- Where a drone's removable cover meets its hull round the nose, air at 115 km/h and rain press on the seam. This part backs the seam from inside and stays with the hull.
- Datum: centreline, nose, and wing chord plane (x, y, z).
- Inside of the nose at the seam, x and y: 0, 1; ±40, 15; ±80, 52; ±120, 104; ±140, 128; ±160, 149.
- The seam's height is z -20 at the nose and rises evenly to z 0 at y 160.
- A floor plate with its top at z -18 follows the nose just inside the skin.
- A 4 mm air-data tube runs fore and aft through the part at x -140, z -6.5.
- The cover must drop on and lift off freely.
- 150 a year.

A formed hull can't carry an inward step at its rim, so the overlap has to be a separate strip. It curves in plan, its height changes with the seam, and the skin behind it slopes. Sintered PA12 gives that shape without a tool.

The strip spans x ±152, which takes in the whole blunt nose. It stands 7 mm above the seam, so air and water must climb behind the cover. Measured fore and aft it lies 0.4 mm from the skin, enough for the cover to slide past and for adhesive on the hull side, and it is 2.4 mm thick.

Below the seam it would also reach 7 mm, but in the middle the floor is in the way. There it is cut off flat at z -18 and bonds to the floor; further out it bonds to the hull.

A 4.6 mm hole passes the air-data tube with 0.3 mm all round.

The model, in CadQuery:

```python
"""Nose lip. Bonded in the hull, it stands up inside the cover, and turns the ram air and the rain."""

import math
import cadquery as cq

PLY = 3
THICK, EDGE = 0.11, 2
REFLEX = 0.16
REFLEX_AT = 0.6
LIP_HALF, LIP_H, LIP_T, LIP_GAP = 152, 7, 2.4, 0.4  # it backs the seam of the nose
CUFF_GAP = 0.7
CUFF_BLEND = (148, 174)
DROOP, DROOP_Y = 20, 160
BODY_PLAN = [(0, 1, 664), (20, 5, 653), (40, 15, 635), (60, 31, 620), (80, 52, 608), (100, 77, 599), (120, 104, 591), (140, 128, 585), (160, 149, 579), (176, 160, 576), (200, 161, 576)]
WAIST_Y, HIP_Y, NECK_RUN = 430, 520, 35
DOME = [(0, 265, 85, 72, 54, 29, 26), (20, 265, 84.7, 71.5, 53, 30, 23), (40, 265, 83.7, 70, 50, 28, 11), (60, 265, 81.8, 68, 47, 23, 5), (80, 265, 78.6, 64, 43, 20, 4),
        (100, 268, 74, 59, 37, 16, 3), (120, 272, 68, 51, 28, 12, 3), (140, 278, 58, 40, 19, 9, 2), (160, 285, 40, 25, 12, 7, 2), (200, 290, 28, 19, 9, 6, 2)]
BELLY_Z = 51
BELLY = [(0, 205, BELLY_Z, BELLY_Z, 43, 27, 26), (20, 205, BELLY_Z, BELLY_Z, 43, 28, 23), (40, 205, BELLY_Z, BELLY_Z, 42, 26, 11), (60, 205, BELLY_Z, BELLY_Z, 40, 21, 5), (80, 205, BELLY_Z, BELLY_Z, 36, 18, 4),
         (100, 220, 49, 47, 30, 14, 3), (120, 240, 43, 39, 23, 11, 3), (140, 260, 34, 29, 16, 9, 2), (160, 280, 24, 19, 11, 7, 2), (200, 290, 19, 15, 9, 6, 2)]
SHELL_STATIONS = range(-200, 201, 8)
FRONT_Y = 287
FLOOR_Z = -21
FLOOR_TOP = FLOOR_Z + PLY
PITOT_X = -140
PITOT_Z = -6.5
PITOT_Y = (90, 186)
PITOT_D = 4


def fair(rows, at):
    """The row between the given ones, on curves that pass through them and never overshoot."""
    k = min(max(sum(r[0] <= at for r in rows) - 1, 0), len(rows) - 2)
    step = rows[k + 1][0] - rows[k][0]
    t = (at - rows[k][0]) / step

    def slope(i, c):
        p, q = ((rows[j + 1][c] - rows[j][c]) / (rows[j + 1][0] - rows[j][0]) for j in (max(i - 1, 0), min(i, len(rows) - 2)))
        return 2 * p * q / (p + q) if p * q > 0 else 0

    return [(1 + 2 * t) * (1 - t) ** 2 * rows[k][c] + t * t * (3 - 2 * t) * rows[k + 1][c] + step * t * (1 - t) * ((1 - t) * slope(k, c) - t * slope(k + 1, c))
            for c in range(1, len(rows[0]))]


def spread(first, last, count):
    return [first + (last - first) * k / (count - 1) for k in range(count)]


def quarter(run, length):
    """Height of a quarter ellipse of that length, from 0 to 1."""
    return math.sqrt(max(1 - (1 - min(run / length, 1)) ** 2, 0))


def foil_z(u, side, chord):
    """Height of the upper (1) or lower (-1) surface at the fraction u of the chord: NACA thickness on a reflexed camber line."""
    half = 5 * THICK * (0.2969 * math.sqrt(u) - 0.126 * u - 0.3516 * u**2 + 0.2843 * u**3 - 0.1036 * u**4)
    return chord * (REFLEX * u * (1 - u) * (REFLEX_AT - u) + side * half) + side * EDGE / 2 * math.sqrt(u)


def curve(points):
    return cq.Edge.makeSpline([cq.Vector(*p) for p in points], parameters=list(range(len(points))))


def across(rows, x):
    return fair([(-rows[1][0], *rows[1][1:]), *rows], abs(x))


def rim_z(y):
    """The seam between cover and hull droops toward the nose."""
    return -DROOP * max(1 - y / DROOP_Y, 0)


def shell_z(x, y, side):
    """Inside of the cover (1) or hull (-1): the pod, which blends into a cuff round the wing's root."""
    lead, trail = across(BODY_PLAN, x)
    crest_y, crest, waist, hip, neck, edge = across(DOME if side > 0 else BELLY, x)
    y = min(max(y, lead), trail)
    roof = fair([(0, crest), (crest_y, crest), (WAIST_Y, waist), (HIP_Y, hip), (trail - NECK_RUN, neck), (trail, edge)], y)[0]
    rim = side * rim_z(lead)
    pod = rim + (roof - rim) * quarter(y - lead, crest_y - lead)
    cuff = side * foil_z((y - lead) / (trail - lead), side, trail - lead) + CUFF_GAP * quarter(y - lead, 10)
    t = min(max((abs(x) - CUFF_BLEND[0]) / (CUFF_BLEND[1] - CUFF_BLEND[0]), 0), 1)
    return side * (pod + (cuff - pod) * t * t * (3 - 2 * t)) * quarter(trail - y, 2 + 0.7 * edge)


def nose_y(x, z):
    """Where the inside of the nose has that height."""
    near, far = across(BODY_PLAN, x)[0], FRONT_Y
    side = 1 if z > rim_z(near) else -1
    while far - near > 0.01:
        mid = (near + far) / 2
        near, far = (near, mid) if side * shell_z(x, mid, side) > side * z else (mid, far)
    return far


sections = []
for x in (x for x in SHELL_STATIONS if abs(x) <= LIP_HALF):
    rim = rim_z(across(BODY_PLAN, x)[0])
    front, rear = (curve([(x, nose_y(x, z) + aft, z) for z in spread(rim - LIP_H, rim + LIP_H, 9)]) for aft in (LIP_GAP, LIP_GAP + LIP_T))
    sections.append(cq.Wire.assembleEdges([
        front,
        cq.Edge.makeLine(front.endPoint(), rear.endPoint()),
        rear,
        cq.Edge.makeLine(rear.startPoint(), front.startPoint()),
    ]))

below_floor = cq.Workplane("XY", origin=(0, 0, FLOOR_TOP)).rect(800, 800).extrude(-100)
pitot = (
    cq.Workplane("XZ", origin=(PITOT_X, PITOT_Y[0], PITOT_Z))
    .circle(PITOT_D / 2 + 0.3)
    .extrude(-(PITOT_Y[1] - PITOT_Y[0]))
)
lip = cq.Workplane(obj=cq.Solid.makeLoft(sections)).cut(below_floor).cut(pitot)

result = lip
```
